- Place: in an octagonal drone tower, on top of four arm mounts. The part braces them and carries the avionics on both its faces.
- Datum: tower axis; y to the rear.
- Walls: 189 mm across flats inside, with 4.5 mm corner strips starting 28.6 mm off each face's middle.
- Arm mounts: two M3 threads at each diagonal face, radius 89.2, ±11 mm across. Each pushes inward with 0.57 kN at full thrust.
- Underneath: a power switch with M3 threads on 56 x 32 mm, centred.
- On top, all M3: gel mounts on 84 x 46 and shelf standoffs on 132 x 40, both centred; regulator standoffs on 76 x 40 about (0, 56).
- Leads in 12 mm grommets at (±78, 0) and at radius 66 on the four diagonals.
- A bundle of control leads drops at y = -56, between x = 0 and 20.
- Warm air passes upward, also under the regulators.
- 100 a year.

One flat plate can brace the mounts and take equipment from both sides, since everything fastens with M3 screws through plain holes. I use 3 mm 6061-T6, laser-cut and tumbled.

The arms push in the plate's plane. At the narrowest section between the mounts, y = 50, about 290 mm² remains, and 0.8 kN from two neighbouring mounts gives 3 MPa.

Two slots of 54 x 28 mm open the deck. The front one, at y = -62, passes the control leads without a grommet for each. The rear one lies under the regulator board, so that rising air reaches it.

Six 12 mm holes hold the grommets. The four on the diagonals let each arm's signal lead drop straight toward its own arm.

The outline leaves 0.2 mm to the walls and 0.3 mm round the corner strips. Every screw hole is 3.4 mm.

The part in build123d (millimetres):

```python
"""Upper deck."""

import math
from build123d import *

FLATS = 192
SKIN = 1.5
DECK = 3
OUTER = FLATS / 2
INNER = OUTER - SKIN
CORNER = 22.5
SLANT = math.tan(math.radians(CORNER))
FACE_HALF = INNER * SLANT
FACES = range(0, 360, 45)
ARMS = {"front left": 225, "front right": 315, "rear right": 45, "rear left": 135}
STRIP_LEG, STRIP_T = 10.5, 4.5
CLEAR = {2: 2.4, 2.5: 2.9, 3: 3.4, 4: 4.5, 5: 5.5}
BLOCK_SCREW_R = 89.2
BLOCK_SCREW_U = 11
SWITCH_HOLES = (56, 32)
REGULATOR_HOLES = (76, 40)
REGULATOR_Y = 56
DAMPER_HOLES = (84, 46)
SHELF_HOLES = (132, 40)
SIGNAL_WAY_R = 66
TRUNK = (-78, 0)
PICTURE_WAY = (78, 0)
WAY_HOLE = 12


def turn(angle, x, y=0):
    """The point (x, y) turned about the origin."""
    c, s = math.cos(math.radians(angle)), math.sin(math.radians(angle))
    return (x * c - y * s, x * s + y * c)


def grid(pitch, centre=(0, 0)):
    return [(centre[0] + i * pitch[0] / 2, centre[1] + j * pitch[1] / 2) for i in (-1, 1) for j in (-1, 1)]


def ring_of(radius, count, start=0):
    return [turn(start + 360 * k / count, radius) for k in range(count)]


def outline(points, plane=Plane.XY):
    """A sketch through points; a third number rounds that corner."""
    area = sum(a[0] * b[1] - a[1] * b[0] for a, b in zip(points, [*points[1:], points[0]]))
    with BuildSketch(plane) as sketch:
        Polygon(*[p[:2] for p in (points if area > 0 else points[::-1])], align=None)
        for x, y, radius in (p for p in points if len(p) > 2):
            fillet(sketch.vertices().sort_by_distance((x, y, 0))[0], radius)
    return sketch.sketch


def holes(d, points):
    """Round holes in the sketch being built."""
    with Locations(*points):
        Circle(d / 2, mode=Mode.SUBTRACT)


STRIP_END = FACE_HALF - STRIP_LEG
BLOCK_SCREWS = [turn(a, BLOCK_SCREW_R, side * BLOCK_SCREW_U) for a in ARMS.values() for side in (-1, 1)]


def bulkhead():
    """An octagon that clears the panels, notched round the corner strips."""
    edge, notch, u = INNER - 0.2, INNER - STRIP_T - 0.3, STRIP_END - 0.3
    with BuildSketch() as plate:
        add(outline([turn(a, *p) for a in FACES for p in ((notch, -u), (edge, -u), (edge, u), (notch, u), (notch, notch * SLANT))]))
        holes(CLEAR[3], BLOCK_SCREWS)
    return plate.sketch


UPPER_DECK_WAYS = [TRUNK, PICTURE_WAY, *ring_of(SIGNAL_WAY_R, 4, 45)]

with BuildPart() as deck:
    with BuildSketch():
        add(bulkhead())
        holes(CLEAR[3], grid(SWITCH_HOLES) + grid(DAMPER_HOLES) + grid(SHELF_HOLES) + grid(REGULATOR_HOLES, (0, REGULATOR_Y)))
        holes(WAY_HOLE, UPPER_DECK_WAYS)
        with Locations((0, -62), (0, REGULATOR_Y)):
            SlotOverall(54, 28, mode=Mode.SUBTRACT)
    extrude(amount=DECK)

result = deck.part
```
